Bring one 4.6 mm camera cable into the dry camera housing of an underwater vehicle through its 10 mm aluminium back wall. The port is tapped M8 x 1, with a bore 9 mm wide and 2.2 mm deep at the wet face, opened to 10 mm at its mouth by a 60 degree lead-in, for an O-ring of 1.5 mm cord, and nothing may stand out of the wall on the dry side, where the camera moves. The six cores need a 3.6 mm way, the cable's far end is still free when this is fitted, pressure is 0.69 MPa in fresh water and 1.05 in proof, and 100 are needed a year.

The cable can still turn, so a screwed fitting is allowed, and it needs nothing on the dry side to hold it. The shank is 9 mm long and ends 1 mm inside the 10 mm wall.

I turn it from hexagon bar in 6061, so the 12 mm flats for the spanner come with the stock; they are kept for 6 mm and the rest of the head is turned round to 11. Under the head, a neck of 6.6 mm leaves 1.2 mm to the port's bore, which squeezes the 1.5 mm cord by 20%.

The head is 21 mm long to hold a potting cup 7.5 mm wide and 19 deep. The jacket stops 14 mm in, and the resin below seals round each bare core. The 3.6 mm bore leaves 1.5 mm of wall at the neck. Anodising protects it.

The part in build123d (millimetres):

```python
"""Pod penetrator. Screws into the housing's back wall; the cable's other end is free to turn with it."""

from build123d import *

LEAD_IN = 0.5
THREAD_DEPTH = 0.7
LEAD_D = 4.6
PORT_THREAD = 8
PORT_SEAT = 2.2
GLAND_SHANK = 9
GLAND_NECK = 1.4
GLAND_FLATS = 12
GLAND_HEXAGON = 6
LEAD_GLAND = dict(shank=8, head=(10.5, 21), cup=(7.5, 19), jacket=(LEAD_D, 14), cores=3.6, clip=(6, 12, 0.7))


def half_section(*corners):
    """The half section of a round piece, from (radius, z) corners."""
    with BuildSketch(Plane.XZ) as section:
        with BuildLine():
            Polyline(*corners, close=True)
        make_face()
    return section.sketch


def gland_blank(head):
    """Hexagon, neck for the O-ring and fine thread; z = 0 under the head."""
    r, neck, crown = PORT_THREAD / 2, (PORT_THREAD - GLAND_NECK) / 2, (GLAND_FLATS - 1) / 2
    with BuildPart() as blank:
        revolve(half_section((0, -GLAND_SHANK), (r - THREAD_DEPTH, -GLAND_SHANK), (r, THREAD_DEPTH - GLAND_SHANK), (r, -PORT_SEAT), (neck, -PORT_SEAT), (neck, 0),
                             (crown, 0), (crown, head - LEAD_IN), (crown - LEAD_IN, head), (0, head)), Axis.Z)
        with BuildSketch():
            RegularPolygon(GLAND_FLATS / 2, 6, major_radius=False)
        extrude(amount=GLAND_HEXAGON)
    return blank.part


top, (cup_d, cup_depth) = LEAD_GLAND["head"][1], LEAD_GLAND["cup"]
with BuildPart() as penetrator:
    add(gland_blank(top))
    with Locations((0, 0, top)):
        CounterBoreHole(LEAD_GLAND["cores"] / 2, cup_d / 2, cup_depth)

result = penetrator.part
```
